- Toothed ring of a worm wheel: turns at 1/30 of the worm's speed.
- Datum: centre of the wheel.
- Hub: raw ductile iron casting, boss radius 26 mm, with eight rounded lugs 8 mm wide, 12 mm long and centred, reaching radius 29 mm.
- Worm: hardened and polished steel, axis 50 mm away at 90°; pitch diameter 24.6 mm, outside 29.6 mm, one right-hand start, lead 7.9 mm, pressure angle 25°.
- Backlash wanted: 0.08 to 0.25 mm.
- Housing: the assembled wheel enters through an 85 mm bore. Bearings begin 21 mm either side of the centre.
- Load: 84 N m either way, 2,230 N at the pitch circle; sliding at 1.8 m/s in oil.
- Available gear cutting: milling, and hobbing of spur and helical teeth only.
- 30,000 a year.

Sliding at 1.8 m/s against hard steel calls for a tin bronze, here CuSn12. It is chill-cast in a sand mould round the hub, so the metal fills the gaps between the lugs, closes over their ends and locks to them.

Thirty teeth of module 2.5 give a 75.4 mm pitch diameter. The rim is 18 mm wide; the tooth force over module and width is 2,230 / (2.5 × 18) = 50 MPa. Under the tooth roots at least 5.7 mm of bronze covers the lugs. The 82.5 mm outside passes the housing bore with 1.25 mm all round.

A throat wraps the teeth round the worm for line contact. They are shaped for a pitch radius of 13 mm, slightly over the worm's 12.3 mm, so oil can enter at the edges. Backlash is 0.14 mm.

The teeth are milled with a disc cutter, true to the finished hub's journals. That is slower than hobbing a throated wheel, and the flanks bed in during the first run.

The part in build123d (millimetres):

```python
"""Wheel rim. The throat and the teeth are hollowed to wrap the worm."""

import math
from build123d import *

DRAFT = 1.5
SAND_STOCK = 2
MODULE, TEETH, PRESSURE_ANGLE, HELIX, BACKLASH = 2.5, 30, 25, 5.83, 0.14
WHEEL_PITCH_D = MODULE * TEETH / math.cos(math.radians(HELIX))
WHEEL_D, WHEEL_W, WHEEL_EDGE, HOLLOW_R = 82.5, 18, 1, 13  # the teeth suit a slightly larger worm, which lets the oil in
THROAT_D, THROAT_R = WHEEL_PITCH_D + 2 * MODULE, HOLLOW_R - MODULE
LEAD = math.pi * WHEEL_PITCH_D / TEETH
OUTPUT_BEARING = (40, 68, 15)
OUTPUT_BEARING_AT = 21
HUB_SHOULDER = OUTPUT_BEARING_AT
HUB_Y = 46
HUB_BOSS_R, LUG_R, LUG_W, LUG_L, LUGS = 26, 29, 8, 12, 8


def tan(degrees):
    return math.tan(math.radians(degrees))


def polar(radius, degrees):
    return radius * math.cos(math.radians(degrees)), radius * math.sin(math.radians(degrees))


def turned(points, mode=Mode.ADD, on=Plane.XY):
    """Revolves a closed (radius, height) outline about the normal of a plane."""
    with BuildSketch(Plane(on.origin, on.x_dir, -on.y_dir), mode=Mode.PRIVATE) as outline:
        Polygon(*points, align=None)
    return revolve(outline.sketch, Axis(on.origin, on.z_dir), mode=mode)


def solid(points):
    """Closes a (radius, height) contour along the axis."""
    return [(0, points[0][1]), *points, (0, points[-1][1])]


def boss(radius, tip, root):
    """The outline of a round boss that widens by the draft from its tip to its root."""
    return solid([(radius, tip), (radius + abs(root - tip) * tan(DRAFT), root)])


def hub_casting():
    """The hub as cast. The lugs lock the rim that is poured round them."""
    shoulder = HUB_SHOULDER + SAND_STOCK
    with BuildPart() as hub:
        with BuildSketch():
            Circle(HUB_BOSS_R)
        extrude(amount=shoulder, taper=DRAFT)
        turned(boss(OUTPUT_BEARING[0] / 2 + SAND_STOCK, HUB_Y + SAND_STOCK, shoulder))
        with BuildSketch():
            with PolarLocations(LUG_R - LUG_W / 2, LUGS):
                Circle(LUG_W / 2)
        extrude(amount=LUG_L / 2, taper=2 * DRAFT)
        mirror(about=Plane.XY)
    return hub.part


def flank_point(z, depth, side):
    """Where the worm's thread touches the wheel, at z from the middle and at a depth under the pitch line."""
    pitch, height, helix = WHEEL_PITCH_D / 2, HOLLOW_R + depth, HOLLOW_R * tan(HELIX)
    r = math.hypot(z, height)
    along = side * ((LEAD / 2 + BACKLASH) / 2 - (r - HOLLOW_R) * tan(PRESSURE_ANGLE)) + helix * math.atan2(z, height)
    contact = depth / (side * tan(PRESSURE_ANGLE) * height / r + helix * z / r ** 2)  # the normal passes through the pitch point
    return polar(math.hypot(contact, pitch - depth), math.degrees(math.atan2(contact, pitch - depth) - (contact - along) / pitch))


def tooth_gap(z):
    """The section of one gap at z from the wheel's middle."""
    tip, floor = (math.sqrt((HOLLOW_R + k * MODULE) ** 2 - z ** 2) - HOLLOW_R for k in (1, 1.2))
    flanks = [[flank_point(z, tip - (tip + 1.25 * MODULE) * k / 4, side) for k in range(5)] for side in (1, -1)]
    root = (WHEEL_PITCH_D / 2 - floor, (flanks[0][0][1] + flanks[1][0][1]) / 2)
    with BuildSketch(Plane.XY.offset(z)) as gap:
        with BuildLine():
            ThreePointArc(flanks[0][0], root, flanks[1][0])
            for flank in flanks:
                Spline(*flank)
            Line(flanks[0][-1], flanks[1][-1])
        make_face()
    return gap.sketch


tip, half = WHEEL_D / 2, WHEEL_W / 2
gap = loft([tooth_gap((half + 0.2) * k / 2) for k in range(-2, 3)])
with BuildPart() as rim:
    turned(solid([(tip - WHEEL_EDGE, -half), (tip, WHEEL_EDGE - half), (tip, half - WHEEL_EDGE), (tip - WHEEL_EDGE, half)]))
    Torus(THROAT_D / 2 + THROAT_R, THROAT_R, mode=Mode.SUBTRACT)
    add(hub_casting(), mode=Mode.SUBTRACT)
    with PolarLocations(0, TEETH, 180 / TEETH):
        add(gap, mode=Mode.SUBTRACT)

result = rim.part
```
